Spray mist must not rise between a drone's frame plate and the canopy skirt around it. This seal closes that gap. Datum: the plate's centre and top face.

- The plate's edges lie at x, y = ±140 mm, and 157 mm out on the 45° lines.
- In each quarter, the skirt's inner face runs 3 mm outside a line through (147.9, 72.4), (139.8, 94.6), (94.6, 139.8) and (70.4, 143.9). It is mirrored into the other quarters.
- Brackets 16 mm wide cross the gap on the x and y axes.
- On each 45° line a soft arm plug 52 mm wide fills a notch 51 mm wide in the skirt; the plug's inner face is 163 mm out.
- The canopy comes off upward, often, and must go back without care.
- The drone is rinsed with a hose.
- Supply for 300 drones a year.

The gap is about 7 mm at the two y sides, 11 mm at the two x sides and 12 mm beside the arms, so a plain strip of one width won't follow it. I die-cut a flat lip from 3 mm closed-cell sponge, which takes up no water and yields to the skirt as the canopy slides down.

The brackets already break the ring into four, so each piece covers one quarter and butts against a bracket at both ends. The quarters are mirror images. A flat piece can be turned over, so one die cuts all 1,200 a year.

The lip lies 7 mm deep on the plate, for glue. Its outer edge is cut 1 mm larger than the skirt's inside, and that millimetre is the squeeze that seals. At the arm it is notched back to 164 mm, which gives the same 1 mm of squeeze against the plug.

The part in build123d (millimetres):

```python
"""Canopy seal."""

import math
from build123d import *

ARM_Z = 510
PLATE_GAP = 46
FLOOR_Z = ARM_Z - PLATE_GAP / 2
LOWER_PLATE = (140, 157)  # from the centre to the sides and to the arm faces
CANOPY_WALL, CANOPY_ROUND = 2, 5
CANOPY_LEDGE_Z = 502
CANOPY_PLAN = ((147, 72), (139, 94), (94, 139), (70, 143))
CANOPY_LEAN = 0.0004  # the plan shrinks by this much a millimetre of height: 3 degrees of draft
NOTCH_W = 51
BRACKET = (30, 15, 3, 16)  # angle section and length
BOOT_R = 163
BOOT_T = 10
LIP_T, LIP_LAND, LIP_SQUEEZE = 3, 7, 1  # sponge lip between the lower plate and the skirt
CUT = Mode.SUBTRACT
QUARTERS = ((1, 1), (-1, 1), (-1, -1), (1, -1))


def fourfold(points):
    return sorted({(i * x, j * y, z) for x, y, z in points for i, j in QUARTERS})


def canopy_level(z, step=0.0):
    size = 1 - step - CANOPY_LEAN * (z - CANOPY_LEDGE_Z)
    return [(x * size, y * size, z) for x, y in CANOPY_PLAN]


side, arm = (2 * (size - LIP_LAND) for size in LOWER_PLATE)
skirt = sorted(((x, y) for x, y, _ in fourfold(canopy_level(FLOOR_Z))), key=lambda corner: math.atan2(corner[1], corner[0]))
with BuildPart() as seal:
    with BuildSketch():
        Polygon(*skirt, align=None)
        offset(amount=CANOPY_ROUND - CANOPY_WALL + LIP_SQUEEZE)
        with BuildSketch(mode=CUT):
            Rectangle(side, side)
            Rectangle(arm, arm, rotation=45, mode=Mode.INTERSECT)
        with Locations((BRACKET[3] / 2, BRACKET[3] / 2)):
            Rectangle(side, side, align=Align.MIN, mode=Mode.INTERSECT)
        with PolarLocations(BOOT_R + LIP_SQUEEZE + BOOT_T / 2, 1, 45):
            RectangleRounded(BOOT_T, NOTCH_W, 1, mode=CUT)
    extrude(amount=LIP_T)

result = seal.part
```
